As a spring of up to 210 N mm swings this camera door 90 degrees open, it draws the lens carrier out; shut, it covers the folded lens. Measured as x from the lens axis, y forward from the camera's back and z from mid-height, it hangs on a 2.1 mm rod at x 30, y 36.5, between plates 71.4 mm apart, and guides two 2.15 mm pins, headed at z ±35.1, that run from x 19, y 36.2 to x 19, y 90.2 and bow 2 mm toward −x on the way. The folded lens reaches y 40.7 at its nearest focus, and a body rim at x −32 to −33.5 reaches y 38.6. Two flat levers inside need pins with 1.5 mm tails at x, z of (−12, −20.1), (−25.5, −19.3), (6, 22), (−1, −26.7) and (−5, 28.6); a thumb tab, x −22 to −17.5, passes out at z −24.6 and moves 1.3 mm up. Yearly: 20,000.

Cover, hinge and guides can be one piece of sheet: 0.91 mm DC01 steel, blanked with its slots, the four edges bent up, then painted. Separate guides would add joints just where the lens gets its position.

The panel's inner face lies at y 41.2, 0.5 mm clear of the lens. The side cheeks end at z ±35.05, just inside the pins' heads and 0.65 mm from each plate.

The slot is the pins' path as the door sees it. Shut, a pin is 11 mm from the hinge; open, it is 54.8 mm away. Turned back by 90 degrees, the end point falls at x −23.7, y 25.5, so each cheek has a straight slanting slot about 44 mm long between pin centres, with a little overrun. Between its ends the door's angle simply follows the pins, so their bow needs no curved slot. It is 2.25 mm wide, 0.1 over the pin.

The edge opposite the hinge is bent back to y 38.6, where it meets the body's rim. Five 1.55 mm holes take the levers' pins, and a window 5.8 by 3 mm lets the thumb tab move.

The part in FreeCAD (millimetres):

```python
"""Front door."""

from itertools import pairwise
from math import atan2, cos, degrees, dist, radians, sin
import FreeCAD as App
import Part
from FreeCAD import Vector

T = 0.91  # plates, struts, levers and front door
HALF = 35.7
RIM = 38.6
SPRING_L = 11
HINGE = (30, 36.5)
DOOR_PIN = (19, 36.2)
TRAVEL = 54
PIN_D = 2.15
TAIL_D = 1.5
EYE_W = 5
PIN_HOLE, TAIL_HOLE = PIN_D + 0.1, TAIL_D + 0.05
STRUT_GAP = 0.65
LEVELS = [HALF - i * (T + STRUT_GAP) for i in (1, 2, 3, 4)]  # rear link and door, front link, base strut and guide link, lens plate
DOOR_Y = 41.2
CATCH_PIVOT = (-12, -20.1)
CATCH_GUIDE = (-25.5, -19.3)
TRIP_PIVOT, SPRING_ARM = (6, 22), 6.6


def polar(r, angle, centre=(0, 0)):
    return centre[0] + r * cos(radians(angle)), centre[1] + r * sin(radians(angle))


def bearing(a, b):
    return degrees(atan2(b[1] - a[1], b[0] - a[0]))


def turned_about(point, centre, angle):
    return polar(dist(point, centre), bearing(centre, point) + angle, centre)


CATCH_ANCHOR = (CATCH_PIVOT[0] + SPRING_L, CATCH_PIVOT[1] - SPRING_ARM)
TRIP_ANCHOR = (TRIP_PIVOT[0] - SPRING_L, TRIP_PIVOT[1] + SPRING_ARM)
DOOR_RIVETS, DOOR_POSTS = [CATCH_PIVOT, CATCH_GUIDE, TRIP_PIVOT], [CATCH_ANCHOR, TRIP_ANCHOR]
SLOT_END = turned_about((DOOR_PIN[0], DOOR_PIN[1] + TRAVEL), HINGE, 90)


def round_corner(solid, corner, r):
    """Fillet the upright edge at a corner of the outline."""
    edges = [e for e in solid.Edges if all(dist((v.X, v.Y), corner) < 1e-5 for v in e.Vertexes)]
    return solid.makeFillet(r, edges)


def strip(path, t, radius, length):
    """A bent sheet about its middle line."""
    left, right, bends = [], [], []
    headings = [bearing(a, b) for a, b in pairwise(path)]
    for point, before, after in zip(path, headings[:1] + headings, headings + headings[-1:]):
        turn = (after - before + 180) % 360 - 180
        reach = t / 2 / cos(radians(turn / 2))
        left.append(polar(reach, before + turn / 2 + 90, point))
        right.append(polar(reach, before + turn / 2 - 90, point))
        if turn != 0:
            bends.append((left[-1], radius + t * (turn < 0)))
            bends.append((right[-1], radius + t * (turn > 0)))
    section = Part.makePolygon([Vector(*p) for p in [*left, *reversed(right), left[0]]])
    sheet = Part.Face(section).extrude(Vector(0, 0, length))
    for corner, r in bends:
        sheet = round_corner(sheet, corner, r)
    return sheet


THUMB = (-22, -17.5, -24.6)

y, z, bend = DOOR_Y + T / 2, LEVELS[0] + T / 2, DOOR_Y - T

front = strip([(-32.75, RIM), (-32.75, y), (0, y)], T, T, 2 * (LEVELS[0] - T))
front = front.translated(Vector(0, 0, -(LEVELS[0] - T)))

lip = strip([(0, y), (29.6, y), (33, 39)], T, T, 2 * (LEVELS[0] - 2 * T))  # this lip shields the door spring
lip = lip.translated(Vector(0, 0, -(LEVELS[0] - 2 * T)))

channel = strip([(39, z), (y, z), (y, -z), (39, -z)], T, T, 55.4)
channel.Placement = App.Placement(Vector(-31, 0, 0), App.Rotation(Vector(1, 1, 1), 120))  # x to y, y to z, z to x

# the guides
along = bearing(DOOR_PIN, SLOT_END)
a, b = polar(-0.6, along, DOOR_PIN), polar(1.1, along, SLOT_END)
eye_top = Vector(HINGE[0], HINGE[1] + EYE_W / 2)
eye_side = Vector(HINGE[0] + EYE_W / 2, HINGE[1])
eye_bottom = Vector(HINGE[0], HINGE[1] - EYE_W / 2)
sides = Part.makePolygon([
    eye_bottom,
    Vector(DOOR_PIN[0], 33.2),
    Vector(-27.6, SLOT_END[1] - 4),
    Vector(-28, 33),
    Vector(-31, 36),
    Vector(-31, bend),
    Vector(24.4, bend),
    Vector(24.4, 39),
    eye_top,
])
outline = Part.Wire([*sides.Edges, Part.Arc(eye_top, eye_side, eye_bottom).toShape()])
guide = Part.Face(outline).extrude(Vector(0, 0, T))
guide = round_corner(guide, (-27.6, SLOT_END[1] - 4), 2.5)

a_right, a_end, a_left = [Vector(*polar(PIN_HOLE / 2, along + turn, a)) for turn in (-90, 180, 90)]
b_right, b_end, b_left = [Vector(*polar(PIN_HOLE / 2, along + turn, b)) for turn in (-90, 0, 90)]
slot = Part.Wire([
    Part.LineSegment(a_right, b_right).toShape(),
    Part.Arc(b_right, b_end, b_left).toShape(),
    Part.LineSegment(b_left, a_left).toShape(),
    Part.Arc(a_left, a_end, a_right).toShape(),
])
guide = guide.cut(Part.makeCylinder(PIN_HOLE / 2, T, Vector(*HINGE)))
guide = guide.cut(Part.Face(slot).extrude(Vector(0, 0, T)))
guides = [guide.translated(Vector(0, 0, middle - T / 2)) for middle in (z, -z)]

x0, x1 = THUMB[0] - 0.9, THUMB[1] + 0.4
z0, z1 = THUMB[2] - 0.8, THUMB[2] + 2.2
holes = [
    Part.makeCylinder(TAIL_HOLE / 2, 2 * T, Vector(px, y - T, pz), Vector(0, 1, 0))
    for px, pz in DOOR_RIVETS + DOOR_POSTS
]
holes.append(Part.makeBox(x1 - x0, 2 * T, z1 - z0, Vector(x0, y - T, z0)))

door = front.multiFuse([lip, channel, *guides])
door = door.cut(holes).removeSplitter()

result = door
Part.show(result)
```
